- Links an air piston to two gripper levers and pulls them rearward by 2.85 mm.
- Datum: its seat in the piston, z = 0, jaws open, z forward.
- Piston: socket 2.98 mm wide, 1.5 deep; below it M2, 4.7 deep.
- Body: rod seal for 3 mm at z = 3.7 to 5.0, then a 3 mm guide to z = 7.7, where a 5.2 mm recess begins. The rod enters from the front.
- A 0.6 mm rubber washer, 3 x 4.6 mm, must meet the recess floor at the end of the pull.
- Cross pin: 1.5 x 4.8 mm, loose, axis at z = 15.34.
- Two lever arms lie side by side on it, 2.5 mm in all and 4.2 mm high, tilting from 15° up to 5° down towards the middle.
- Side sheets 5.0 mm apart enclose the front end.
- Pull: 14.8 N at most. Moist room air is possible.
- 5,000 a year.

Everything here is round except the fork, so the rod is turned from 303 stainless bar, cross drilled and slotted. The steel resists moisture, and 303 cuts freely.

The shank is 2.97 mm, fine finished for seal and guide. A 20° lead at its end eases it through the seal and into the piston's socket. The M2 thread has a 1.5 mm relief, the thinnest section: 14.8 N / 1.77 mm² = 8.4 MPa.

The head starts at z = 11.15. That is the recess floor at 7.7, plus 0.6 for the washer and 2.85 for the stroke. It is 4.8 mm across, so it slides between the sheets with 0.1 mm on each side.

The fork is 2.8 mm wide, which leaves ears 1.0 mm thick. Its floor lies 3.2 mm below the pin and clears the tilted arms by about 0.4 mm. The pin hole is 1.55 mm, a slip fit, so no pressing bends the ears.

The part in FreeCAD (millimetres):

```python
"""Piston rod. Origin: the shoulder that seats in the piston's socket."""

import math
import FreeCAD as App
import Part
from FreeCAD import Vector

BREAK = 0.1  # broken edges of turned pieces
BODY_L = 29.5
PIVOT_X = 8
PIVOT_Z = BODY_L - 2.8
CENTRING_DEPTH = 1.5
OPEN_ANGLE = 15  # each finger; it closes to 5 degrees inward
STROKE = 2.85
GUIDE_D = 3
LEAD_ANGLE = 20
CLIP_T = 0.4
COVER_LAND = 0.6
COVER_GROOVE_W = 1.1
POCKET_DEPTH = 1.4
SPRING_L = 7.2
PISTON_LAND = 0.7
CUP_ROOM = 1.3
MAGNET_H = 1.5
KEEPER_T = 0.8
BUMPER_T = 0.6
ROD_D, ROD_LEAD, ROD_TIP_CHAMFER = GUIDE_D - 0.03, 0.15, 0.3
SOCKET_DEPTH = 1.5
ROD_M, ROD_THREAD_L = 2, 3.9  # set in the piston with a dry patch of thread lock
ROD_RELIEF_D, ROD_RELIEF_W = 1.5, 0.9
HEAD_D, HEAD_DOME_R, HEAD_ABOVE_PIN = 4.8, 4, 1.85
FORK_BELOW_PIN, FORK_W = 3.2, 2.8
RECESS_Z = 21.2
DRIVE_PIN_HOLE = 1.55
CLIP_Z = CENTRING_DEPTH
COVER_Z = CLIP_Z + CLIP_T
COVER_L = 2 * COVER_LAND + COVER_GROOVE_W
SPRING_Z = COVER_Z + COVER_L - POCKET_DEPTH
PISTON_Z = SPRING_Z + SPRING_L
PISTON_L = 2 * PISTON_LAND + CUP_ROOM
SPIGOT_L = MAGNET_H + KEEPER_T
SOCKET_FLOOR = PISTON_L + SPIGOT_L - SOCKET_DEPTH
SHOULDER_Z = PISTON_Z + SOCKET_FLOOR
DRIVE_PIN_Z = PIVOT_Z + PIVOT_X * math.tan(math.radians(OPEN_ANGLE))
ROD_PIN = DRIVE_PIN_Z - SHOULDER_Z
ROD_TOP = ROD_PIN + HEAD_ABOVE_PIN
ROD_RIM = ROD_TOP - HEAD_DOME_R + math.sqrt(HEAD_DOME_R ** 2 - (HEAD_D / 2) ** 2)
ROD_NECK = RECESS_Z + BUMPER_T + STROKE - SHOULDER_Z


def slope(degrees):
    return math.tan(math.radians(degrees))


points = [(0, ROD_TOP), (0, -ROD_THREAD_L), (ROD_M / 2 - ROD_TIP_CHAMFER, -ROD_THREAD_L), (ROD_M / 2, ROD_TIP_CHAMFER - ROD_THREAD_L),
          (ROD_M / 2, -ROD_RELIEF_W), (ROD_RELIEF_D / 2, -ROD_RELIEF_W), (ROD_RELIEF_D / 2, 0),
          (ROD_D / 2 - ROD_LEAD, 0), (ROD_D / 2, ROD_LEAD / slope(LEAD_ANGLE)), (ROD_D / 2, ROD_NECK),
          (HEAD_D / 2 - BREAK, ROD_NECK), (HEAD_D / 2, ROD_NECK + BREAK), (HEAD_D / 2, ROD_RIM)]
outline = Part.makePolygon([Vector(x, 0, z) for x, z in points])
half = math.asin(HEAD_D / 2 / HEAD_DOME_R) / 2
dome = Part.Arc(Vector(HEAD_D / 2, 0, ROD_RIM),
                Vector(HEAD_DOME_R * math.sin(half), 0, ROD_TOP - HEAD_DOME_R + HEAD_DOME_R * math.cos(half)),
                Vector(0, 0, ROD_TOP)).toShape()
profile = Part.Face(Part.Wire(outline.Edges + [dome]))
rod = profile.revolve(Vector(0, 0, 0), Vector(0, 0, 1), 360)

fork = Part.makeBox(2 * HEAD_D, FORK_W, 2 * FORK_BELOW_PIN,
                    Vector(-HEAD_D, -FORK_W / 2, ROD_PIN - FORK_BELOW_PIN))
rod = rod.cut(fork)
pin_hole = Part.makeCylinder(DRIVE_PIN_HOLE / 2, 2 * HEAD_D, Vector(0, -HEAD_D, ROD_PIN), Vector(0, 1, 0))
rod = rod.cut(pin_hole)

result = rod
Part.show(result)
```
